On a wrist spindle, a bevel gear sits behind a ball bearing. Something has to fill the gap between them and pass on the clamping force.

Datum: the gear's rear hub face.
- Gear hub face: a flat ring from Ø15 to Ø19 at 0 mm, cut through by a 5 mm keyway.
- Bearing 6005: its inner ring's face, from Ø25 to about Ø32, at 11 mm. The outer ring must not be touched.
- Spindle: Ø15 k5 from the gear up to 11.5 mm, where it steps up to Ø25 inside the bearing.
- Housing bore round the gap: Ø44.
- An M5 screw clamps gear, part and bearing in a row with up to 5 kN.
- The length also places the gear along the spindle; a shim elsewhere makes the final setting of the mesh.
- Everything turns together, at up to 130 rpm.

One is needed per spindle, 200 a year.

The two faces to be joined don't overlap: the gear's hub ends at Ø19 and the bearing's ring begins at Ø25. A thin sleeve would miss one of them, so this is a thick ring, with a bore of 15.1 mm and an outside of 30 mm, that carries the force outward through its wall.

The bore slides over the Ø15 seat. The outside stays inside the inner ring's 32 mm, clear of the outer ring. The length is 11 mm. As the spindle's step lies 0.5 mm inside the bearing, the ring presses on the bearing and never on the step.

With 0.5 mm chamfers the smaller contact, at the gear, is about 73 mm² beside the keyway. At 5 kN that gives about 70 MPa, easy for C45 without hardening. It is turned from bar and blackened. It needs no grinding to suit, because the shim takes up small errors in length.

CAD program (FreeCAD, mm):

```python
"""Mitre spacer, drawn in its place along the spindle: the gear's rear hub face is z = 30, the bearing's face z = 41."""

import FreeCAD as App
import Part
from FreeCAD import Vector

LEAD_IN = 0.5
NOSE_BEARINGS = (41, 69)
MITRE_BORE = 15
MITRE_BACK = 30

length = NOSE_BEARINGS[0] - MITRE_BACK
base = Vector(0, 0, MITRE_BACK)

body = Part.makeCylinder(30 / 2, length, base)
bore = Part.makeCylinder((MITRE_BORE + 0.1) / 2, length, base)
ring = body.cut(bore)

# a chamfer at each outside corner
rims = [e for e in ring.Edges if isinstance(e.Curve, Part.Circle)]
result = ring.makeChamfer(LEAD_IN, rims)
Part.show(result)
```
